Molten polystyrene at 230 °C and up to 100 bar leaves an extruder's barrel through this part, which carries an exchangeable nozzle. The barrel has a Ø30 bore that widens at its end to a hole 21 mm deep, threaded M36 × 1.5 for 18 mm, inside a flat end face of Ø72; the nozzle has an M20 × 1.5 thread reaching 24 mm behind its flat Ø38 shoulder and a Ø12 channel, and that shoulder must seat 58 mm beyond the barrel's face. Both joints have to seal without gaskets and come apart with ordinary spanners for cleaning, in a yearly run of 20.

Soft gaskets are out at 230 °C, so both joints seal metal to metal on flat shoulders. The Ø55 body bears on the barrel's end face, and the nozzle's shoulder bears on the body's lower face.

The melt pushes on the Ø36 thread with 10 MPa × 1,018 mm² = 10.2 kN. Fourteen millimetres of thread give nine turns, which bear about 13 MPa. A Ø33 relief, 4 mm long, separates thread and shoulder, so the shoulder can seat fully.

The channel is Ø14, slightly wider than the nozzle's. The step down from the barrel's Ø30 is flat and will hold a ring of slow melt, which has to be cleaned out when the material changes. Two pockets, each 3 mm long, hold melt too: the barrel's Ø36 hole is 21 mm deep and the holder fills 18 mm of it, and the holder's Ø20 bore is 27 mm deep and the nozzle fills 24 mm. So both holder and nozzle come out for that cleaning.

Two flats, 50 mm apart and 28 mm long, take a spanner. The part is turned from 42CrMo4, the flats are milled, and it is blackened.

The model, in FreeCAD:

```python
"""Nozzle holder. Its axis is z; the barrel's end face lies at z = -666, and the nozzle's shoulder below it at z = -724."""

import FreeCAD as App
import Part
from FreeCAD import Vector

EDGE = 0.5
BARREL_END = -666
NOZZLE_HOLDER = (-724, (55, BARREL_END), (33, BARREL_END + 4), (36, BARREL_END + 18))  # its shoulder seals; nine turns of thread bear 100 bar at 13 MPa
NOZZLE = [(14, -764), (26, -752), (26, -741), (38, -741), (38, -724), (17, -724), (17, -720), (20, -720), (20, -700)]
HOLDER_FLATS = (50, -724, -696)


def stepped(steps):
    levels = [steps[0], *(level for _, level in steps[1:])]
    return [(d, level) for (d, _), a, b in zip(steps[1:], levels, levels[1:]) for level in (a, b)]


def turned_profile(outside, inside, edge=EDGE):
    """A closed profile from the steps of its outside and its bore; each square outer corner is chamfered."""
    corners = [Vector(d / 2, 0, z) for d, z in stepped(outside) + stepped(inside)[::-1]]
    profile = []
    for a, b, c in zip(corners[-1:] + corners[:-1], corners, corners[1:] + corners[:1]):
        come, go = (b - a).normalize(), (c - b).normalize()
        broken = go.cross(come).y > 0.99 and min((b - a).Length, (c - b).Length) > 2 * edge
        profile += [b - come * edge, b + go * edge] if broken else [b]
    return profile


def turned(outside, inside, edge=EDGE):
    profile = turned_profile(outside, inside, edge)
    face = Part.Face(Part.makePolygon(profile + profile[:1]))
    return face.revolve(Vector(0, 0, 0), Vector(0, 0, 1), 360)


HOLDER_ROUND = (NOZZLE_HOLDER, (NOZZLE_HOLDER[0], (20, NOZZLE[-1][1] + 3), (14, NOZZLE_HOLDER[3][1])))


def with_flats(body, size, a, b):
    part = turned(*body)
    for y in (size / 2, -size):
        part = part.cut(Part.makeBox(2 * size, size / 2, b - a, Vector(-size, y, a)))
    return part.removeSplitter()


result = with_flats(HOLDER_ROUND, *HOLDER_FLATS)
Part.show(result)
```
